- A camera has to look along a water nozzle and follow its aim. Design what holds it.
- Datum: the jet's axis, with distances along it measured from the nozzle's tilt axis, and heights square to it.
- Nozzle: a flat side face, 44 from the jet's axis, with M5 threads at height 0, at 122 and 142 along.
- A locking nut, 98 in diameter, ends at 109 along and must stay free to turn.
- Camera: 0.86 kg, its axis at height 134 and parallel to the jet. Its foot faces the nozzle's flat and is parallel to it, with M5 threads at 90 and 130 along.
- Rough ground: allow 5 g in any direction.
- Outdoors, in spray.
- 200 a year.

The nozzle's flat and the camera's foot are parallel, so a flat plate joins them with no bend to set the camera's angle. It is laser-cut from 5 mm S235 and painted against the spray.

The lower edge starts at 112 along the jet, 3 clear of the nut. Above the nut the plate widens backwards to reach the camera's rear screw at 90. All four holes are 5.5, for M5.

A sideways jolt is the worst case, because it bends the plate across its thickness. At 5 g the camera pushes with 42 N, 134 from the nozzle's screws: 5.7 N m. The plate's own 0.43 kg adds 21 N at 76, or 1.6 N m, so the screws' line sees 7.3 N m. The plate is 45 wide there, 34 without the two holes, which gives 51 MPa, under a quarter of the 235 at which S235 yields. The corners are rounded to 8, since people reach past it to the nut.

CAD program (build123d, mm):

```python
"""Camera arm. x is the height above the jet's axis, y the distance along the jet from the tilt axis; the face at z = 0 lies on the nozzle's flat.

The variable z below is a distance along the jet.
"""

from build123d import *

HIGH = (Align.CENTER, Align.CENTER, Align.MAX)
CLEAR = {3: 3.4, 4: 4.5, 5: 5.5, 6: 6.6, 8: 9, 10: 11, 12: 13.5}
NUT_Z = (62, 109)
CAMERA_SCREWS = (22, 62)
CAMERA_ARM_T, CAMERA_AT, CAMERA_ARM_SCREWS = 5, (134, 68), (122, 142)


def outline(points, radius=0, plane=Plane.XY):
    """A closed outline. A point's third figure is its own corner radius."""
    area = sum(a[0] * b[1] - b[0] * a[1] for a, b in zip(points, points[1:] + points[:1]))
    points = points if area > 0 else points[::-1]
    with BuildSketch(plane) as sketch:
        Polygon(*[p[:2] for p in points], align=None)
        for p in points:
            if r := p[2] if len(p) > 2 else radius:
                fillet(sketch.vertices().sort_by_distance((*p[:2], 0))[0], r)
    return sketch.sketch


def drill(d, points, plane=Plane.XY, depth=None):
    """Holes into the piece that is being built, against the plane's normal: through, or blind."""
    with Locations(plane), Locations(*points):
        if depth is None:
            Cylinder(d / 2, 2000, mode=Mode.SUBTRACT)
        else:
            Cylinder(d / 2, depth, align=HIGH, mode=Mode.SUBTRACT)


with BuildPart() as part:
    x, z = CAMERA_AT
    extrude(outline([(-14, NUT_Z[1] + 3), (36, NUT_Z[1] + 3), (62, z + 16), (x + 16, z + 8), (x + 16, z + 78), (60, 170), (-14, 154)], 8), CAMERA_ARM_T)
    drill(CLEAR[5], [(0, at) for at in CAMERA_ARM_SCREWS] + [(x, z + at) for at in CAMERA_SCREWS])

result = part.part
```
